- Ties one end of an open toothed belt to the carriage of a slide. Each carriage needs one at either end of the belt: 1,600 a year.
- Belt: HTD 3M, 15 mm wide, with its lower edge 2 mm above the bed.
- The carriage has a flat roof 17.5 mm above the bed, 4 mm thick and open to screws from above.
- Datum across: the centre line of the belt wheels. The tied run has its toothed face 9.2 mm to one side. The other run passes free, its teeth 8 mm to the opposite side, and must not be touched.
- A fin on the carriage lies 0.3 mm behind the tied run.
- Pull: up to 315 N, from the belt's tension and a stalled motor together.
- The belt end should be fixed on the bench, before the carriage goes on.

I let the belt hold itself by its teeth. The clamp is a 6061 block, 8.8 x 24 x 15.5 mm, with six tooth gaps in each long face, 2 mm wide and 1.2 mm deep at 3 mm pitch. The tied run meshes with one face, where the carriage's fin keeps it from jumping out. Six teeth share 315 N at about 53 N each. The belt then wraps round a tapered, rounded nose and meshes with the other face. There an M4 thread across the block takes a screw and plate that squeeze the tail, all on the bench.

At 8.8 mm thick, the block leaves room for tail, plate and screw head before the free run.

Two M3 threads in the top, 14 mm apart, draw it up to the roof. The pull acts 8 mm below the roof, and the tilt puts about 315 x 8 / 19 = 133 N on the far screw, which is little. The gaps run the full height, so a ball mill cuts them from the sides. Tumbling takes off burrs that would cut the belt.

The part in CadQuery (millimetres):

```python
"""Belt clamp. The origin is the middle of its underside: 2 mm above the bed, and 4.8 mm from the wheels' centre line toward the tied run."""

import cadquery as cq

PITCH = {3: 0.5, 4: 0.7, 5: 0.8, 6: 1, 8: 1.25}
BELT_PITCH = 3
BELT_W = 15
BELT_Z = 2
BELT_TOOTH = 1.2
ROOF_Z = 17.5
CLAMP_SIZE = (8.8, 24, ROOF_Z - BELT_Z)
CLAMP_HOLES = (-7, 7)
GRIP_Y = 3
GRIP_TEETH = 6
GRIP_SCREW_Y = GRIP_Y - BELT_PITCH / 2


def mirrored(half):
    """A whole outline from its right half."""
    return [*half, *[(-x, y) for x, y in reversed(half)]]


def tap(workplane, m, depth):
    """Blind thread; the core hole runs on below it."""
    return workplane.cboreHole(round(m - PITCH[m], 1), m, depth, depth + 2 * PITCH[m])


def clamp_outline():
    side, end = CLAMP_SIZE[0] / 2, CLAMP_SIZE[1] / 2
    return mirrored([(side - BELT_TOOTH, -end), (side, 6 - end), (side, end)])


w, _, h = CLAMP_SIZE
nose = w / 2 - BELT_TOOTH

part = (
    cq.Workplane("XY")
    .polyline(clamp_outline())
    .close()
    .extrude(h)
    .edges("|Z")
    .edges("<Y")
    .fillet(3)
)

# gaps for the teeth of an HTD 3M belt
gaps = (
    cq.Workplane("XY")
    .center(0, GRIP_Y)
    .rarray(2 * (nose + 2), BELT_PITCH, 2, GRIP_TEETH)
    .slot2D(4, 2)
    .extrude(h)
)
part = part.cut(gaps)

part = tap(
    part.faces(">Z").workplane(origin=(0, 0, h)).pushPoints([(0, y) for y in CLAMP_HOLES]),
    3,
    7,
)

grip_screw = (
    cq.Workplane("YZ")
    .center(GRIP_SCREW_Y, BELT_W / 2)
    .circle(4 / 2)
    .extrude(w / 2, both=True)
)
result = part.cut(grip_screw)
```
